- Folding arm that carries one rotor of a quadcopter; it swings 109° to lie along the fuselage.
- Datum: the ground, plumb below the centre of the motor's seat. u points outward, v toward the flank it folds against, z up.
- Hinge: upright axis at u -140, v 12.1, in a slot from z 26.5 to 41.3, where the arm turns on a shim 8 mm across and 0.5 thick. Pin 3.95 mm. Around it a spring, 8.8 mm outside, 6.2 inside, 8.3 long, and above that a 10.4 mm cam with two lugs, 2.3 wide across 12.8, that slides 1.3 mm but must not turn; a fixed 10.5 mm cam follows.
- Motor: seat top at z 30.5, leaning 3° outward. Its 23.6 mm base sits 2.2 deep, on three M2 screws on a 17 mm circle, at 60°, 180° and 300° from u. Under the base a 6 mm clip turns with the shaft, which ends 3.9 under the seat's top; the wires leave in a 4.2 mm sleeve, 8.2 from the axis at 120°.
- From below, a 24.6 mm cap closes the seat, 10.5 under its top. It carries a foot, one of four on which the 1150 g aircraft lands. A 12.9 mm wide lamp looks outward.
- Three 1.5 mm and two 0.7 mm wires run from motor to hinge.
- Loads: 9 N lift, 0.16 N m motor torque, 105 N spring.
- 60,000 a year.

The wires decide the section. A closed tube would have to be threaded, so the arm is a channel, open below, with a rebate for a closing strip. It is moulded in PA6-GF30, and the core draws straight down.

The beam is 11.3 mm wide and 17.7 deep at its root, with 1.3 mm walls. The neck that enters the fuselage is only 14 mm high, so its roof is 3.5 mm thick. The wires leave through a gate in the neck's side; that is the weak section, to be load tested, for landings as well as for lift.

In the knuckle a bush rises 7 mm from the underside and is bored 4 mm for the pin. At 5.9 mm outside it also centres the spring. Two keyways guide the cam's lugs. The pin's 0.05 mm play over 7 mm can give 1 mm at the motor, 140 mm away.

The motor sits in a round drum with a 1.5 mm floor, which the screws clamp between motor and cap.

CAD program (build123d, mm):

```python
"""Rear right arm."""

import math
from bisect import bisect
from functools import cache
from itertools import accumulate
from build123d import *

DRAFT = 1.0
SHUT_OFF = 4.0
ARM_REACH, ARM_V, ARM_WALL, STRIP, LEDGE, CANT = 140.0, (1.1, 12.4), 1.3, 1.2, 0.5, 3.0
SEAT_D, SEAT_H, SEAT_FLOOR, SEAT_CAP_D, MOTOR_PCD, MOTOR_SCREWS = 27.6, 10.5, (-3.7, -2.2), 24.6, 17.0, (60, 180, 300)
FLARE = [(-34, 1.1), (-28, 0.6), (-22, -1), (-18, -2.7), (-14, -5.5), (-10.5, -8.6)]  # u, v
KNUCKLE_D, KNUCKLE_H, HINGE_BORE, HINGE_FLOOR, NECK_ROOF = 16.0, 14.0, 10.6, 1.4, 3.5
ARMS = {
    "front": dict(hinge=(33, -59.5, 69), sweep=-19.7, hand=1, offset=9.1, fold=106, seat=80, under=(66.6, 70.5), over=(87, 86.6), step=(12.9, 21.5), wires=(3.8, 10.2)),
    "rear": dict(hinge=(34.3, 50, 27), sweep=20.4, hand=-1, offset=12.1, fold=109, seat=30.5, under=(24.6, 21.2), over=(42.4, 38), step=(12.6, 16.5), wires=(2.5, 10.2)),
}
CAM_DEPTH = 1.55
PIN_D = 4.0
BUSH = (5.9, 7.0)
CAM_FLANKS = [(42, 0.55), (17, 0.72)]  # slope and lift of the steep flank that holds the arm, and of the gentle one up to the crest
CAM_LUGS = (2.3, 12.8, 3.6)
LENS_W, LENS_Z = 12.9, (-9.0, -4.0)


def tan(degrees):
    return math.tan(math.radians(degrees))


def polar(r, degrees):
    return r * math.cos(math.radians(degrees)), r * math.sin(math.radians(degrees))


def block(x0, x1, y0, y1, z0, z1):
    return Solid.make_box(x1 - x0, y1 - y0, z1 - z0, Plane((x0, y0, z0)))


def rod(a, b, d, draft=0.0):
    """A round bar from a to b: d across at a, and tapering toward b."""
    way = Vector(b) - Vector(a)
    at = Plane(a, z_dir=way)
    return Solid.make_cone(d / 2, d / 2 - way.length * tan(draft), way.length, at) if draft else Solid.make_cylinder(d / 2, way.length, at)


def post(x, y, z0, z1, d, draft=0.0):
    return rod((x, y, z0), (x, y, z1), d, draft)


def outline(points):
    """A closed wire through corners (x, y) or (x, y, radius)."""
    corners, marks = [Vector(p[0], p[1]) for p in points], []
    for k, point in enumerate(points):
        here, radius = corners[k], point[2] if len(point) > 2 else 0
        back, on = (corners[k - 1] - here).normalized(), (corners[(k + 1) % len(points)] - here).normalized()
        half = math.acos(max(-1, min(1, back.dot(on)))) / 2
        marks.append([here + back * (radius / math.tan(half)), here + (back + on).normalized() * (radius / math.sin(half) - radius), here + on * (radius / math.tan(half))] if radius else [here])
    edges = []
    for mark, following in zip(marks, marks[1:] + marks[:1]):
        edges += [Edge.make_three_point_arc(*mark)] if len(mark) > 1 else []
        edges += [Edge.make_line(mark[-1], following[0])] if (mark[-1] - following[0]).length > 1e-6 else []
    return Wire(edges)


def inset(points, by):
    """The same corners, moved inward."""
    turn = math.copysign(1, sum(a[0] * b[1] - b[0] * a[1] for a, b in zip(points, points[1:] + points[:1])))
    moved = []
    for k, point in enumerate(points):
        here = Vector(point[0], point[1])
        a, b = (here - Vector(*points[k - 1][:2])).normalized(), (Vector(*points[(k + 1) % len(points)][:2]) - here).normalized()
        new = here + Vector(-a.Y - b.Y, a.X + b.X) * (turn * by / (1 + a.dot(b)))
        moved.append((new.X, new.Y, max(point[2] - by * math.copysign(1, turn * a.cross(b).Z), 0.1)) if len(point) > 2 and point[2] else (new.X, new.Y))
    return moved


def rectangle(x0, x1, y0, y1, r=0.0):
    return [(x0, y0, r), (x1, y0, r), (x1, y1, r), (x0, y1, r)]


def level(axis, at):
    """The plane square to an axis, with (y, z), (x, z) or (x, y) as its coordinates."""
    return {"x": Plane.YZ.offset(at), "y": Plane.XZ.offset(-at), "z": Plane.XY.offset(at)}[axis]


def prism(points, start, end, draft=0.0, axis="z"):
    """An outline drawn along an axis, tapering toward its end."""
    first = level(axis, start) * outline(points)
    if not draft:
        return Solid.extrude(Face(first), level(axis, end).origin - level(axis, start).origin)
    return Solid.make_loft([first, level(axis, end) * outline(inset(points, abs(end - start) * tan(draft)))], ruled=True)


def blend(rows, count):
    """Rows at even steps, on curves through the given ones that never overshoot them."""
    steps = [math.hypot(b[0] - a[0], max(abs(v - u) for u, v in zip(a[1:], b[1:]))) for a, b in zip(rows, rows[1:])]
    rates = [[(v - u) / h for u, v in zip(a, b)] for a, b, h in zip(rows, rows[1:], steps)]
    slopes = [rates[0], *([2 * p * q / (p + q) if p * q > 0 else 0 for p, q in zip(a, b)] for a, b in zip(rates, rates[1:])), rates[-1]]
    marks, out = [0, *accumulate(steps)], []
    for i in range(count):
        k = min(bisect(marks, run := marks[-1] * i / (count - 1)) - 1, len(steps) - 1)
        t, h = (run - marks[k]) / steps[k], steps[k]
        out.append([(1 + 2 * t) * (1 - t) ** 2 * a + t * (1 - t) ** 2 * h * p + t * t * (3 - 2 * t) * b + t * t * (t - 1) * h * q for a, b, p, q in zip(rows[k], rows[k + 1], slopes[k], slopes[k + 1])])
    return out


def between(table, at):
    """Reads a table of pairs, straight between its rows."""
    k = min(max(bisect([row[0] for row in table], at) - 1, 0), len(table) - 2)
    (a, p), (b, q) = table[k], table[k + 1]
    return p + (q - p) * (at - a) / (b - a)


def neck_plan(end):
    """The arm's neck, from the hinge's axis."""
    arm, r = ARMS[end], KNUCKLE_D / 2
    (v0, v1), (u0, u1) = (v - arm["offset"] for v in ARM_V), arm["step"]
    return [(0, 0.5 - r), (u0 - 1, v0 + 0.2), (u1 + 4, v0 + 0.2), (u1 + 4, v1 - 0.2), (13, v1 - 0.2), (6, v1 + 2), (1, r - 1.5)]


def motor_seat(end):
    """The top of the motor's seat in the arm's frame: the rotors lean outward."""
    return Pos(0, 0, ARMS[end]["seat"]) * Rot(0, CANT, 0)


def beam_under(end, u):
    return between([(12 - ARM_REACH, ARMS[end]["under"][0]), (-SEAT_D / 2, ARMS[end]["under"][1])], u)


def beam_plan(end):
    """The beam starts at a slanted step, just outside the shell."""
    u0, u1 = (u - ARM_REACH for u in ARMS[end]["step"])
    slant = (u1 - u0) / (ARM_V[1] - ARM_V[0])
    return [(u0 - slant * 2, ARM_V[0] - 2), (u0, -20), (20, -20), (20, 20), (u1 + slant * (20 - ARM_V[1]), 20)]


@cache
def beam(end, wall, floor):
    """Beam and neck, thinned by wall; floor lifts their underside, or drops it."""
    arm, root = ARMS[end], 9 - ARM_REACH
    top = [(root, arm["over"][0]), (-36, arm["over"][1]), (-29, arm["over"][1] - 1.2), (-18, arm["seat"] + 1.1), (-14, arm["seat"] + 0.2), (-10.5, arm["seat"] - 0.3)]
    stations = [-42, -38, *(u for u, _ in FLARE)]
    rows = blend([(u, between([(root, ARM_V[0]), *FLARE], u), between(top, u), between([(root, 3.6), (-34, 3.6), (-14, 1.6), (0, 1.6)], u)) for u in stations], 9)
    sections = []
    for u, v0, z1, r in [(root, ARM_V[0], arm["over"][0], 3.6), *rows]:
        z0, v0, v1 = beam_under(end, u), v0 + wall * between([(root, 1), (-28, 1), (-10, 1.35)], u), ARM_V[1] - wall
        lean, r, z1 = (z1 - wall - z0) * tan(DRAFT), max(r - wall, 0.4), z1 - wall * 1.05
        sections.append(level("x", u) * outline([(v0 + floor * tan(DRAFT), z0 + floor), (v1 - floor * tan(DRAFT), z0 + floor), (v1 - lean, z1, r), (v0 + lean, z1, r)]))
    step, z = inset(beam_plan(end), wall), arm["hinge"][2]
    neck = Pos(-ARM_REACH, arm["offset"]) * prism(inset(neck_plan(end), wall * 1.1 + floor * tan(DRAFT)), z + floor, z + KNUCKLE_H - NECK_ROOF * wall / ARM_WALL, DRAFT)
    into_seat = Solid.extrude(Face(sections[-1]), (5, 0, beam_under(end, 5) - beam_under(end, 0)))
    return (Solid.make_loft(sections[:2], ruled=True) & prism(step, z - 10, z + 25, 0.6)).fuse(neck, Solid.make_loft(sections[1:]), into_seat)


def seat_drum(end, grown=0.0):
    z = ARMS[end]["seat"]
    return post(-0.3, 0, z - 14, z + 3, SEAT_D + 0.3 + 2 * grown, 0.8)


def knuckle(end, grown=0.0, below=0.0):
    arm = ARMS[end]
    return post(-ARM_REACH, arm["offset"], arm["hinge"][2] + KNUCKLE_H + below, arm["hinge"][2] - below, KNUCKLE_D - 0.66 + 2 * grown, -1.35)


def collars(end):
    """Inside the channel, knuckle and seat are drafted toward the core."""
    arm = ARMS[end]
    return [post(-ARM_REACH, arm["offset"], arm["hinge"][2] - 4, arm["hinge"][2] + KNUCKLE_H, KNUCKLE_D - 0.1, -1), post(-0.3, 0, arm["seat"] - 14, arm["seat"] + 5, SEAT_D + 0.2, -0.55)]


def wire_gate(end):
    """Where the wires leave the neck, on the side that the shell hides."""
    arm = ARMS[end]
    gate = prism(rectangle(*arm["wires"], -12.5, -2.2), arm["hinge"][2] + KNUCKLE_H - NECK_ROOF, arm["hinge"][2] - 3, -SHUT_OFF)
    return Pos(-ARM_REACH, arm["offset"]) * gate - collars(end)[0]


def lens_half(z):
    """Half the lamp's width, z under the seat's top; its sides lean with those of its notch"""
    return LENS_W / 2 - (z + SEAT_H) * tan(SHUT_OFF)


def lamp_notch(end):
    z = ARMS[end]["seat"]
    return prism(rectangle(8, 18, -lens_half(-14) - 0.15, lens_half(-14) + 0.15), z - 14, z, SHUT_OFF) & (motor_seat(end) * block(0, 20, -20, 20, -15, LENS_Z[1]))


def rebate(end, squeeze=0.0, low=-2.0):
    """The step in the channel's walls, in which the strip is welded by ultrasound."""
    wall = ARM_WALL - LEDGE - squeeze
    layer = [(u, beam_under(end, u) + up) for u, up in ((-ARM_REACH, low), (0, low), (0, STRIP + squeeze), (-ARM_REACH, STRIP + squeeze))]
    return beam(end, wall, -3) & prism(layer, -30, 30, axis="y") & prism(inset(beam_plan(end), wall + 0.01), 0, 100)


@cache
def arm_shape(end):
    arm, seat = ARMS[end], motor_seat(end)
    z, at_hinge = arm["seat"], Pos(-ARM_REACH, arm["offset"], arm["hinge"][2])
    with BuildPart() as part:
        add(beam(end, 0, 0))
        add(beam(end, ARM_WALL, -4).cut(*collars(end)), mode=Mode.SUBTRACT)
        add(rebate(end).cut(*collars(end)), mode=Mode.SUBTRACT)
        add([knuckle(end), seat_drum(end) & (seat * block(-20, 20, -20, 20, -SEAT_H, 0))])
        add(post(-0.1, 0, z - 4, z + 3, 24.2, -DRAFT) & (seat * block(-20, 20, -20, 20, SEAT_FLOOR[1], 5)), mode=Mode.SUBTRACT)
        hollow = post(-0.5, 0, z - 14, z, SEAT_CAP_D + 0.4, 0.8).fuse(prism(rectangle(-15.5, -6, 3, 9.4), z - 14, z, 0.6))
        add([lamp_notch(end), hollow & (seat * block(-20, 20, -20, 20, -15, SEAT_FLOOR[0]))], mode=Mode.SUBTRACT)
        with Locations((-0.15, 0, z - 3)):
            Cylinder(3.6, 6, mode=Mode.SUBTRACT)
            with PolarLocations(MOTOR_PCD / 2, 3, MOTOR_SCREWS[0]):
                Cylinder(1.25, 6, mode=Mode.SUBTRACT)
            with Locations(LEAD_HOLE):
                Cylinder(2.6, 6, mode=Mode.SUBTRACT)
        bore = post(0, 0, HINGE_FLOOR, KNUCKLE_H + 1, HINGE_BORE - 0.23, -0.6)
        bush = post(0, 0, HINGE_FLOOR, BUSH[1], BUSH[0], DRAFT)  # bears on the pin and centres the spring
        keyways = prism(rectangle(-CAM_LUGS[0] / 2 - 0.05, CAM_LUGS[0] / 2 + 0.05, -CAM_LUGS[1] / 2 - 0.1, CAM_LUGS[1] / 2 + 0.1), SLIDER_TOP - CAM_LIFT - CAM_LUGS[2] - 0.4, KNUCKLE_H + 1, -0.6)
        add(at_hinge * bore.fuse(keyways).cut(bush).fuse(post(0, 0, -1, KNUCKLE_H, PIN_D)), mode=Mode.SUBTRACT)
        add(wire_gate(end), mode=Mode.SUBTRACT)
    return part.part


CAM_FACE = KNUCKLE_H - 1.3
CAM_LIFT = sum(lift for _, lift in CAM_FLANKS)
SLIDER_TOP = CAM_FACE - 2 * CAM_DEPTH + CAM_LIFT
LEAD_HOLE = polar(8.2, 120)

result = arm_shape('rear')
```
